- Closes the gap at a turning robot joint against coolant mist and dust.
- Datum: the standing rim's face at z = 0, 150 mm across at one of the arm's two such joints and 151.5 mm at the other. The turning housing's end face is at z = 13 mm and covers diameters from 143 to 150.8 mm all round.
- Between them a plastic ring, 149 mm outside and 12.7 mm high, stays with the rim and supports the band.
- At 7° the rim has an open notch, 4.45 mm wide and 1.9 mm deep from a radius of 73 mm outward, which must be closed. A locating screw's head lies in it, out to a radius of 74.3 mm.
- The joint turns up to 360° each way at 178°/s, and drag should be small.
- It must come off by hand to reach screws behind it.
- 1,000 a year.

One edge has to stay still on the rim while the other rubs, so the two edges differ. The band is moulded in NBR for the coolant, with a 147.2 mm bore. On the 149 mm ring it stretches by 1.2%, which holds it without fasteners and still lets fingers roll it off.

Its lower edge stands on the rim with 0.1 mm of squeeze. The upper edge is a slanted lip, 0.85 mm thick and leaning 2 mm inward. It is moulded 0.4 mm too high for the gap, so it folds lightly against the housing at about 0.23 m/s. It is greased at assembly; dry, it would drag more. A full-width edge pressed as far would rub much harder.

A tab 5.05 mm wide reaches down into the rim's notch. It plugs the notch and holds the band to the rim, so that only the lip slides. Stretching the band onto the ring carries the tab 0.9 mm outward, and the smaller rim ends at a radius of 75 mm. The tab's inner face is therefore moulded at a radius of 73.4 mm, 0.2 mm inside the band's bore. On the ring it lies at 74.3 mm, where it meets the screw's head and fills the outer 0.7 mm of the notch. Moulded 0.4 mm further out, only 0.3 mm of the tab would be in the notch. Above the rim, the 0.2 mm that stands inside the bore lies in the plastic ring's split, which is 5.5 mm wide and over the notch.

CAD program (build123d, mm):

```python
"""Large sealing band. As moulded. It stands on the rim, and only its thin lip, which folds inward, rubs on the housing: 0.5 N m of drag when greased. z = 0 is the rim's face."""

import math
from dataclasses import dataclass
from build123d import *

SLANT = 17  # of a cap's rim
PILOT = 2  # depth of the recess that centres a flange
LOCATOR_AT = 7
NOTCH = 4.45
NOTCH_DEPTH = 1.9
LIP, LIP_TIP, LIP_SQUEEZE = 1.5, 0.4, 0.4  # height and tip of the standing edge's bevel; how far the rubbing lip and the tab are pressed
FIN, FIN_REACH, HEEL_SQUEEZE = 0.85, 2, 0.1  # the slanted lip on a sealing band's rubbing edge, and the squeeze of its standing edge
BEARING_WIDTH, SEAL_WIDTH, TUBE_BEARING_WIDTH = 7, 4, 4
TUBE_STEP = 0.4
DECK = 4
BOARD = 1.6
DISC = 3
READ_GAP = 0.8
SET_HUB = 4.5
HUB_FLANGE, LINING, STAR = 1.5, 0.8, 1.5  # the slip clutch: thickness of its flange, washers and rings
CLUTCH_SPRING = 2
BLOCK = (30, 25)
THICK_WIRE = 3.6
FIT = 0.04
COUPLING_FIT = 0.1  # clearance of a flange in its rim
STRETCH = 1.8  # of a sealing band, on its diameter
PITCH = {2: 0.4, 2.5: 0.45, 3: 0.5, 4: 0.7, 5: 0.8, 6: 1, 8: 1.25}
WASHER = {3: (6, 0.5), 4: (8, 0.8), 5: (9, 1)}


def tan(degrees):
    return math.tan(math.radians(degrees))


def tap_lead(m):
    """How far a thread runs on past its screw."""
    return round(1.5 * PITCH[m] + 0.1, 1)


@dataclass(eq=False)
class Size:
    """One size of joint module. Its origin is where the joint's axis meets the port's; z runs from the output to the cap, x to the port."""

    name: str
    # outside: barrel, its end, the output's coupling plane, the port's rim, the cap's top, the slanted rim on the axis, the port's blend, the cap's bead
    dia: float
    end: float
    out: float
    port: float
    top: float
    rim: float
    blend: float
    bead: float
    # coupling: screw, its length and circle, the flange's thickness at rim and hub, the keyhole; the casting's wall, the port's middle pocket, the wire window
    bolt: float
    bolt_length: float
    bolt_circle: float
    flange: float
    hub: float
    keyhole: float
    wall: float
    eye: float
    window: float
    # strain wave reducer: frame, ratio, outer ring and its clearance in the bored H7 seat, circular spline, the widths of spline, bearing and brim, both rings of screws, mass
    frame: int
    ratio: int
    reducer: float
    seat_fit: float
    spline: float
    spline_width: float
    roller_width: float
    brim: float
    reducer_circle: float
    reducer_length: float
    output_circle: float
    output_length: float
    reducer_grams: float
    # frameless motor: stator, stack, end winding, bare rim, stator bore, rotor bore, lift off the bulkhead, phase lead, slots, poles, masses
    stator: float
    stack: float
    overhang: float
    bare: float
    air: float
    rotor: float
    lift: float
    lead: float
    slots: int
    poles: int
    motor_grams: tuple
    # rotor shaft: journal, bearing, the wave spring's thickness, waves and newtons, the seal and its rubber, bore, screws in both ends; wire tube: journal, its bearing and seal, the seal's width, bore
    shaft: float
    bearing: float
    wave: tuple
    seal: float
    seal_rubber: str
    bore: float
    hub_screw: float
    hub_length: float
    hub_circle: float
    tube: float
    tube_bearing: float
    tube_seal: float
    tube_bore: float
    # brake: the clutch's width, a tooth's, the spring's thickness, waves, newtons and width; pin, its buffer and stroke; the solenoid's can and the thread on its nose
    clutch: float
    tooth: float
    clutch_spring: tuple
    pin: float
    buffer: tuple
    stroke: float
    solenoid: tuple
    nose: tuple
    # the rear plate's wall and dowels; the output encoder's set screw from the tube's dowel; posts: thread, circle, count, two lengths; pitch of the power terminals, wire in the port and in the shaft, height of its waves there
    brake_room: float
    dowel: tuple
    set_at: float
    post: float
    post_circle: float
    post_count: int
    posts: tuple
    terminal: float
    wire: float
    shaft_wire: float
    slack: float
    # ratings: the motor's N m, rpm and rms amps; the reducer's greatest average and repeated peak N m; at the joint, N m rated and peak, and degrees a second
    motor: tuple
    gear: tuple
    torque: tuple
    speed: float

    def __post_init__(self):
        self.radius, self.port_dia, self.pilot = self.dia / 2, self.dia - 2, self.dia - 6
        self.land, self.boss_radius = self.pilot - COUPLING_FIT, self.bolt + 1
        self.pitch_dia = 2.54 * self.frame
        self.oring, self.brim_oring = round(self.pitch_dia + 3), self.spline + 7
        self.thread_depth = self.bolt_length - self.flange - WASHER[self.bolt][1] + tap_lead(self.bolt)
        self.reducer_thread = self.reducer_length - self.roller_width - self.brim + tap_lead(self.bolt)
        # heights along the axis, from the output up
        self.face = -self.out - PILOT
        self.spline_z = self.face + self.hub
        self.roller_z = self.spline_z + self.spline_width
        self.brim_z = self.roller_z + self.roller_width
        self.seat = self.brim_z + self.brim
        self.cam_seat = self.spline_z + 1.5 + self.hub_screw
        self.hub_grip = self.hub_length - 2 * self.hub_screw
        self.shaft_bottom = self.cam_seat + self.hub_grip
        self.front_z = self.seat + SEAL_WIDTH + 1.5
        self.floor = self.front_z + BEARING_WIDTH
        self.stack_z = self.floor + self.lift + self.overhang
        self.winding_top = self.stack_z + self.stack + self.overhang
        self.rear_z = self.winding_top + 1
        self.sleeve_top = self.rear_z + 4
        self.plate_top = self.rear_z + BEARING_WIDTH + 3.5
        self.shaft_top = self.plate_top + 0.5
        self.tube_bearing_z = self.shaft_top - TUBE_BEARING_WIDTH - 0.3
        self.star_z = self.shaft_top + HUB_FLANGE + LINING
        self.clamp_z = self.star_z + STAR + LINING
        self.retainer_z = self.clamp_z + STAR + CLUTCH_SPRING
        self.deck = self.plate_top + self.brake_room
        self.hub_top = self.deck + DECK - READ_GAP - DISC
        self.disc_z = self.deck + DECK + DISC + READ_GAP
        self.tube_top = self.disc_z + DISC + SET_HUB + 0.5
        self.board_z = self.deck + DECK + self.posts[0]
        self.post_top = self.board_z + BOARD + self.posts[1]
        # the stator sleeve, and the channel round it that the harness rises in
        self.sleeve = self.stator / 2 + self.wall
        self.nest = self.stator - 2 * self.bare + 2
        self.plate_circle = self.stator + 3 * self.wall + 1
        self.plate_dia = math.floor(2 * self.inside(self.sleeve_top) - 1.5)
        self.plate_length = 4 + 2.5 * self.post + 0.5 * (self.post % 2)
        self.plate_thread = self.plate_length - (self.plate_top - self.sleeve_top) + tap_lead(self.post)
        self.wire_x = self.sleeve + self.wire / 2 + 1.2
        self.lead_radius = self.stator / 2 - self.bare - self.lead / 2
        # brake, encoders and board
        self.barrel = self.disc = self.shaft + 2
        self.ring_dia = self.barrel + 2 * self.clutch
        self.pin_radius = self.ring_dia / 2 + 0.6 + self.buffer[0] / 2
        self.board_dia = self.post_circle + 4 * self.post - 4
        self.bridge_y = -self.disc / 2 - 1.5 - BLOCK[1] / 2
        self.cooled = self.motor[2] > 10  # its bridge needs a heat block
        self.stem = self.tube - FIT
        self.ring_seat = self.stem - 2 * TUBE_STEP
        self.tube_flange, self.tube_circle = self.tube + 15, self.tube + 9

    def inside(self, z):
        """The barrel's inner radius above the sleeve, which narrows by a degree of draft."""
        return self.radius - self.wall + 1 - (self.rim + self.radius * tan(SLANT) - z) * tan(1)


LARGE = Size("Large", dia=152, end=87, out=100, port=97, top=103, rim=65, blend=9, bead=6,
             bolt=5, bolt_length=20, bolt_circle=131, flange=8.5, hub=12, keyhole=10.5, wall=4.5, eye=48, window=20,
             frame=32, ratio=120, reducer=142, seat_fit=0.03, spline=110, spline_width=14, roller_width=24, brim=4,
             reducer_circle=132, reducer_length=40, output_circle=100, output_length=30, reducer_grams=2970,
             stator=115, stack=25, overhang=6.5, bare=2.8, air=87, rotor=72, lift=8, lead=3, slots=24, poles=28, motor_grams=(549, 370, 367),
             shaft=50, bearing=65, wave=(0.8, 6, 350), seal=58, seal_rubber="FKM", bore=29, hub_screw=4, hub_length=16, hub_circle=41, tube=25, tube_bearing=32, tube_seal=4, tube_bore=20,
             clutch=5.5, tooth=8, clutch_spring=(0.9, 3, 300, 4.75), pin=6, buffer=(14, 6), stroke=3.5, solenoid=(22, 17), nose=(16, 1),
             brake_room=13, dowel=(4, 10), set_at=120, post=4, post_circle=126, post_count=4, posts=(30, 25), terminal=7.5, wire=THICK_WIRE, shaft_wire=THICK_WIRE, slack=2.5,
             motor=(3.2, 3600, 28), gear=(281, 459), torque=(280, 430), speed=178)
UP = (Align.CENTER, Align.CENTER, Align.MIN)


def notch_tab(s):
    """Plugs the locating screw's notch, and holds the band to the rim. On the ring its inner face meets the screw's head."""
    with BuildPart() as tab:
        with Locations(Rot(0, 0, LOCATOR_AT) * Pos(s.pilot / 2 + 1.5, 0, -NOTCH_DEPTH - LIP_SQUEEZE)):
            Box(2.2, NOTCH + 0.6, NOTCH_DEPTH + LIP + 0.5, align=UP)
    return tab.part


s = LARGE

bore, outer, low, high = (s.pilot + 3 - STRETCH) / 2, s.radius + 0.2, -HEEL_SQUEEZE, s.out - s.end + LIP_SQUEEZE
root, thick = high - FIN_REACH, FIN * math.sqrt(2)
with BuildPart() as band:
    with BuildSketch(Plane.XZ):
        Polygon((bore, low), (bore + LIP_TIP, low), (outer, low + LIP), (outer, root), (outer - FIN_REACH, high), (outer - FIN_REACH - thick / 2, high - thick / 2),
                (outer - thick, root), (bore, root - 0.6), align=None)
        fillet(vertices().group_by(Axis.X)[-1], 0.9)
    revolve(axis=Axis.Z)
    add(notch_tab(s))

result = band.part
```
